A thin aluminium tube, 25.4 mm outside and 22.2 mm inside, leads wires through a robot joint and must turn with the output flange, true to its axis and always at the same angle, because an encoder sits on its far end; this piece fixes its near end. From the output flange's front face inward, that flange has a 28.4 mm bore, three M2.5 threads 120° apart and, opposite one of them, a 2.5 mm dowel, all at 27 mm radius, with the dowel standing 2 mm proud, and the spinning rotor shaft begins 6.3 mm behind the face. Bearing drag is the only torque, the wires twist by up to a turn either way in the mouth, and 8,000 are required yearly.

The encoder's accuracy rests on this piece, so centring and angle each get their own feature. A spigot of 28.36 mm centres it in the output flange. A slot 2.52 mm wide, open to the rim, takes the dowel and sets the angle without fighting the spigot. Three screws only clamp.

The tube is bonded into a socket 6.6 mm deep, with 0.05 mm all round for the adhesive. That gives over 500 mm² of bond, ample for bearing drag. The spigot ends 0.7 mm short of the rotor shaft.

The flange is 59 mm across and 2 mm thick, as thick as the dowel stands proud. Its bore equals the tube's, so the wires meet no step, and the mouth is rounded to 0.8 mm where they rub as they twist.

It is turned from 6061 aluminium, drilled, slotted and anodised.

CAD program (build123d, mm):

```python
"""Large tube flange. It is bonded over the cable tube's end, piloted in the output flange and clocked by a dowel in its slot. Its mouth is rounded for the wires.
Z points inward, and the output flange's front face lies at z = 0.2."""

import math
from collections import namedtuple
from build123d import *

GEAR_RATIO = 101
GEAR_EFFICIENCY = 0.75
CLAMP_BAND = 13
WRIST_BAND = 7
BAND_SUNK = 1
RIDGE_HEIGHT = 3.5
LAND_RELIEF = 0.2  # between the teeth, so that a seam seats on their flanks without play
SEAM_PIN = (2.5, 10)  # stands half out of a clamped seam, so that the seam goes together in one position only
SPIGOT_R = 39.5
SEAM_SCREW = (3, 10)
SEAM_SCREWS = 8
SLIP = 0.02
BOND = 0.05
PILOT = 1.5
WEAR_TRACK = 1.2
TUBE_FLANGE = 2
TUBE_SCREW = (2.5, 6)
TUBE_DOWEL = (2.5, 6)
BEARING_LIP = 1.5
BEARING_BOSS = 6
BEARING_PROUD = 0.15
BOARD_LIFT = 20
LINING_WIDTH = 4
LINING_FRICTION = 0.35
PLUNGER_OUT = 2
ENCODER_WIDTH = 6.6
CARRIER_WIDTH = 8
RING_SCREWS = 16


class Track:
    """An absolute encoder ring: a master track of so many pole pairs round a nonius track of one pair fewer, and the chip that reads both."""

    def __init__(self, chip, pairs, pole):
        self.chip, self.pairs, self.outer = chip, pairs, round(pairs * pole / math.pi + 1.5, 1)
        self.inner = self.outer - ENCODER_WIDTH


class Size:
    """One size of joint. Heights run from the middle of the output seam toward the cap."""

    def __init__(self, **sizes):
        vars(self).update(sizes)
        self.band = CLAMP_BAND if self.teeth else WRIST_BAND
        self.port_r, self.room_r, self.band_r = self.r - 0.7, self.r - self.wall, self.r - BAND_SUNK
        self.ridge_r, self.throat_r, self.clamp_screw_r = self.r - 12.5, self.r - 21, self.r - 8
        self.neck_r = self.ridge_r - RIDGE_HEIGHT if self.teeth else self.ring_r + 4
        self.journal_r, self.bearing_r, self.bearing_w = self.bearing[0] / 2, self.bearing[1] / 2, self.bearing[2]
        self.collar_r, self.seal_r, self.seal_w = self.seal[0] / 2, self.seal[1] / 2, self.seal[2]
        self.pilot_r, self.spigot_r, self.sleeve_r = self.flex_r + 1, self.journal_r + 1.5, self.journal_r + 5.5
        self.hub_r, self.lead_r, self.solenoid_r = self.sleeve_r + 0.3 + LINING_WIDTH, self.stator_r - 3, self.star_r + PLUNGER_OUT
        self.tube_r, self.tube_bore, self.tube_journal_r = self.tube[0] / 2, self.tube[0] - 2 * self.tube[1], self.tube_bearing[0] / 2
        self.mouth, self.tube_screw_r = self.band / 2 + WEAR_TRACK, self.bearing_r + 3.5
        self.dish = LAND_RELIEF if self.teeth else -0.5
        self.front_bearing = self.flange + PILOT - self.bearing_w
        self.wave = self.flange + PILOT + 1
        self.shoulder = self.flange + self.gear_length
        self.race = self.shoulder - self.brim - self.race_length
        self.seal_face, self.stator = self.shoulder + 0.3, self.shoulder + self.seal_w + 2
        self.stator_end = self.stator + self.stator_length
        self.bulkhead = self.stator_end + 4
        self.deck = self.bulkhead + self.web
        self.rear_bearing = self.deck - BEARING_LIP - self.bearing_w
        self.boss, self.boss_r = self.rear_bearing + BEARING_PROUD, self.bearing_r + BEARING_BOSS
        self.board, self.pillar_r = self.deck + BOARD_LIFT, self.board_r - CARRIER_WIDTH / 2
        self.post_angles = [(k + 0.5) * 360 / self.posts for k in range(self.posts)]
        self.rated = math.floor(self.torque_constant * self.motor_amps * GEAR_RATIO * GEAR_EFFICIENCY)
        self.clutch_newtons = 1000 * self.slip / GEAR_RATIO / (LINING_FRICTION * (2 * self.hub_r - LINING_WIDTH))


LARGE = Size(name="Large", r=75, posts=6, post_r=66, wall=4, web=5, teeth=24, flange=12,
             gear=32, gear_r=71, gear_length=44, race_length=26, brim=3.5, ring_r=55, flex_r=41, wave_w=13, gear_grams=2970,
             gear_screw=(5, 40), gear_screw_r=66, ring_screw=(5, 16), ring_screw_r=50, wave_screw=(3, 16),
             stator_r=47, stator_length=48, rotor_r=29, rotor_seat_r=21, motor_grams=1430, bearing=(35, 47, 7), bearing_type=61807, bearing_grams=29, seal=(50, 62, 7),
             shaft_bore=26.5, tube=(25.4, 1.6), tube_bearing=(25, 32, 4), star_r=37, arms=4, arm_fillet=7, star_strip=0.85, slip=415,
             waves=4, wave_strip=0.5, preload=80, retainer_screw=(2, 10), board_r=69.5, sink=(-27, 27, 41, 62), pillars=(21, 57, 123, 201, 255, 321),
             motor_track=Track("iC-MU150", 64, 1.5), output_track=Track("iC-MU200", 32, 2),
             peak=330, speed=120, torque_constant=0.22, motor_amps=16, motor_wire="AWG14", fuse=None, motor_pins=(3, 4, 2), power_pins=(2, 1))
WRIST = Size(name="Wrist", r=45, posts=3, post_r=37, wall=3.4, web=4, teeth=0, flange=6.5,
             gear=17, gear_r=40, gear_length=26, race_length=16.5, brim=2.5, ring_r=30.5, flex_r=21.5, wave_w=8, gear_grams=570,
             gear_screw=(3, 25), gear_screw_r=37, ring_screw=(3, 10), ring_screw_r=27, wave_screw=(2, 10),
             stator_r=30, stator_length=18, rotor_r=17, rotor_seat_r=11, motor_grams=230, bearing=(17, 26, 5), bearing_type=61803, bearing_grams=8, seal=(28, 35, 4),
             shaft_bore=14, tube=(12.7, 1.2), tube_bearing=(12, 18, 4), star_r=25, arms=3, arm_fillet=3, star_strip=0.32, slip=58,
             waves=3, wave_strip=0.28, preload=34, retainer_screw=(2, 8), board_r=40.7, sink=(-17, 12, 26.5, 36), pillars=(40, 143, 197, 284),
             motor_track=Track("iC-MU200", 32, 2), output_track=Track("iC-MU", 32, 1.28),
             peak=54, speed=180, torque_constant=0.13, motor_amps=3.8, motor_wire="AWG20", fuse=2.5, motor_pins=(1, 2, 3), power_pins=(1, 2))


def broken(points):
    """An outline in which each (r, z, c) is a corner chamfered by c. A negative c stays: it rounds its corner."""
    outline = []
    for before, (r, z, *chamfer), after in zip(points[-1:] + points[:-1], points, points[1:] + points[:1]):
        if chamfer and chamfer[0] > 0:
            for other in (before, after):
                share = chamfer[0] / math.dist((r, z), other[:2])
                outline.append((r + (other[0] - r) * share, z + (other[1] - z) * share))
        else:
            outline.append((r, z, *chamfer))
    return outline


def section(points, plane=Plane.XZ):
    outline = broken(points)
    with BuildSketch(plane) as sketch:
        Polygon(*[corner[:2] for corner in outline], align=None)
        for r, z, radius in (corner for corner in outline if len(corner) > 2):
            fillet(sketch.vertices().sort_by_distance((r, z, 0))[0], -radius)
    return sketch.sketch


def turned(points):
    with BuildPart() as part:
        revolve(section(points), Axis.Z)
    return part.part


def circle_of(r, z, count, start=0, down=False):
    """Places on a bolt circle, facing up or down."""
    return [Rot(0, 0, start + 360 * k / count) * Pos(r, 0, z) * Rot(180 * down, 0, 0) for k in range(count)]


def round_the_seam(r):
    """Places of a wrist seam's screws, facing outward."""
    return [place * Rot(0, 90, 0) for place in circle_of(r, 0, SEAM_SCREWS, 180 / SEAM_SCREWS)]


PITCH = {2: 0.4, 2.5: 0.45, 3: 0.5, 4: 0.7, 5: 0.8, 6: 1, 8: 1.25}
CLEARANCE = {2: 2.4, 2.5: 2.9, 3: 3.4, 4: 4.5, 5: 5.5, 6: 6.6, 8: 8.5}
CAP_HEAD = {2: 3.8, 3: 5.5, 4: 7, 5: 8.5, 6: 10, 8: 13}
DRILL_POINT = 0.18  # of the diameter, at 140 degrees
Holes = namedtuple("Holes", "places d depth kind through head countersink fine_pitch", defaults=("plain", True, None, 0, 0))


def tapped(places, d, engaged):
    return Holes(places, d, engaged + 2 * PITCH[d], "tapped", False)


def counterbored(places, d, depth, head_depth):
    return Holes(places, CLEARANCE[d], depth, head=(CAP_HEAD[d] + 0.5, head_depth))


def pilot_hole(holes):
    """Diameter and depth of the drilled hole under a thread or a reamed seat."""
    if holes.kind == "tapped":
        pitch = holes.fine_pitch or PITCH[holes.d]
        return holes.d - pitch, holes.depth + 2 * pitch
    return (holes.d - 0.2, holes.depth + 1) if holes.kind == "reamed" else (holes.d, holes.depth)


def drill(*patterns):
    """Cuts holes in the part that is being built."""
    for holes in patterns:
        r, (pilot, deep) = holes.d / 2, pilot_hole(holes)
        mouth = [(r, 0.1)]
        if holes.head:
            mouth = [(holes.head[0] / 2, 0.1), (holes.head[0] / 2, -holes.head[1]), (r, -holes.head[1])]
        if holes.countersink:
            mouth = [(holes.countersink / 2 + 0.1, 0.1), (r, r - holes.countersink / 2)]
        end = [(0, -holes.depth)] if holes.through else [(pilot / 2, -holes.depth), (pilot / 2, -deep), (0, -deep - DRILL_POINT * pilot)]
        tool = turned([(0, 0.1), *mouth, (r, -holes.depth), *end])
        with Locations(*holes.places):
            add(tool, mode=Mode.SUBTRACT)


def seam_pin_place(size):
    return Rot(0, 0, 180 / size.teeth) * Pos((size.throat_r + size.neck_r) / 2, 0, 0)


def seam_pin_seat(size):
    return Holes([seam_pin_place(size) * Pos(0, 0, LAND_RELIEF) * Rot(180, 0, 0)], SEAM_PIN[0] - 0.02, SEAM_PIN[1] / 2, "reamed", False)


def flange_holes(size):
    front, seat = (size.dish, size.ring_screw[0] + 0.5) if size.teeth else (-WRIST_BAND / 2, 1.5)
    holes = [counterbored(circle_of(size.ring_screw_r, front, RING_SCREWS, down=True), size.ring_screw[0], size.flange - front, seat - front),
             tapped(circle_of(size.tube_screw_r, size.dish, 3, down=True), TUBE_SCREW[0], TUBE_SCREW[1] - TUBE_FLANGE)]
    return [*holes, tube_dowel_seat(size), seam_pin_seat(size) if size.teeth else spigot_holes()]


def tube_dowel_seat(size):
    return Holes(circle_of(size.tube_screw_r, size.dish, 1, 180, True), TUBE_DOWEL[0] - 0.02, TUBE_DOWEL[1] - TUBE_FLANGE, "reamed", False)


def spigot_holes():
    return tapped(round_the_seam(SPIGOT_R), SEAM_SCREW[0], SEAM_SCREW[1] - WRIST.band_r + SPIGOT_R)


def tube_flange_r(size):
    return size.bearing_r + 6


def tube_hub_r(size):
    return round(size.tube_r + 1.5, 1)


def tube_flange_holes(size):
    return Holes([place * Pos(0, 0, TUBE_FLANGE) for place in flange_holes(size)[1].places], CLEARANCE[TUBE_SCREW[0]], TUBE_FLANGE)


def tube_flange_outline(size):
    bore, socket, pilot, front, end = size.tube_bore / 2, size.tube_r + BOND, tube_hub_r(size) - SLIP, size.dish - TUBE_FLANGE, size.front_bearing - 0.7
    return [(bore, front, -0.8), (tube_flange_r(size), front, 0.3), (tube_flange_r(size), size.dish), (pilot, size.dish), (pilot, end, 0.3),
            (socket, end, 0.3), (socket, front + TUBE_FLANGE / 2), (bore, front + TUBE_FLANGE / 2)]


size = LARGE

with BuildPart() as part:
    revolve(section(tube_flange_outline(size)), Axis.Z)
    with BuildSketch(Plane.XY.offset(size.dish)):
        SlotCenterPoint((-tube_flange_r(size), 0), (0.5 - size.tube_screw_r, 0), TUBE_DOWEL[0] + SLIP)
    extrude(amount=-TUBE_FLANGE, mode=Mode.SUBTRACT)
    drill(tube_flange_holes(size))

result = part.part
```
